Design the bracket that holds a removable side skirt on a floor scrubber's chassis.

- Datum: the axis of the skirt's M5 × 10 hand screw, where it leaves the skirt's inner face. The skirt is 4 mm thick.
- Chassis: steel, underside 28 mm above the datum, flat from 37 mm inboard. At the rear positions its edge slants inward toward the back: it lies 41 mm in beside the datum, and 50 mm in 19 mm behind it.
- The skirt's upper edge folds inward 24 mm, filling the height from 24 to 28 mm above the datum; the fold's inner radius is 12 mm.
- At the rear positions a turning tyre lies inboard: its outer side is 44 mm in, its top 7 mm below the datum.
- Load: a 200 N knock on the skirt, inward.
- Wet surroundings.
- 1,600 a year. One piece should serve front and rear, left and right.

The bracket has to reach past the skirt's fold to the chassis and over the tyre. An L in plan does it: a face for the screw and a 66 mm leg running inboard, bent from 5 mm S235. The 5 mm gives the M5 thread its length.

A notch takes the outer 34 mm of the top down to 10 mm above the screw, clear of the skirt's fold and its radius. The leg rises to the chassis only behind it, with about 30 mm of edge to weld. At the left rear, where the leg lies behind the screw, the chassis's slanting edge leaves only about 15 mm. A fillet on each side with a 3 mm throat still holds there: the knock acts 28 mm below, 5,600 N mm / 225 mm³ = 25 MPa, and its twist of 3,900 N mm adds about 14 MPa. Inboard of 44 mm the leg's lower edge is cut up to 2 mm above the screw, 9 mm over the tyre.

Between the two cuts the leg narrows to about 14 mm. A 200 N knock acts 19.5 mm beside it: 3,900 N mm / 60 mm³ = 65 MPa.

Turned half round, the same piece fits the other side.

The part in CadQuery (millimetres):

```python
"""Skirt bracket. Its tapped face lies at x = 0, and its top is welded under the chassis."""

import cadquery as cq

BASE_TOP = 235
SKIRT_SCREW_Z = 207
PLATE = 5
PLATE_R = 6

top = BASE_TOP - SKIRT_SCREW_Z
bend = PLATE_R + PLATE

bracket = (
    cq.Workplane("XY", origin=(0, 0, -10))
    .moveTo(0, -14)
    .lineTo(0, 22 - bend)
    .tangentArcPoint((-bend, 22), relative=False)
    .lineTo(-66, 22)
    .lineTo(-66, 22 - PLATE)
    .lineTo(-bend, 22 - PLATE)
    .tangentArcPoint((-PLATE, 22 - bend), relative=False)
    .lineTo(-PLATE, -14)
    .close()
    .extrude(10 + top)
)

upper_cut = (
    cq.Workplane("XZ")
    .polyline([(-34, top + 1), (-34, 10), (5, 10), (5, top + 1)])
    .close()
    .extrude(30, both=True)
    .edges("|Y and <X and <Z")
    .fillet(4)
)

lower_cut = (
    cq.Workplane("XZ")
    .polyline([(-70, -11), (-30, -11), (-44, 2), (-70, 2)])
    .close()
    .extrude(30, both=True)
    .edges("|Y and >Z")
    .edges(">X")
    .fillet(6)
)

screw_hole = cq.Workplane("YZ").circle(5 / 2).extrude(-6)

result = bracket.cut(upper_cut).cut(lower_cut).cut(screw_hole)
```
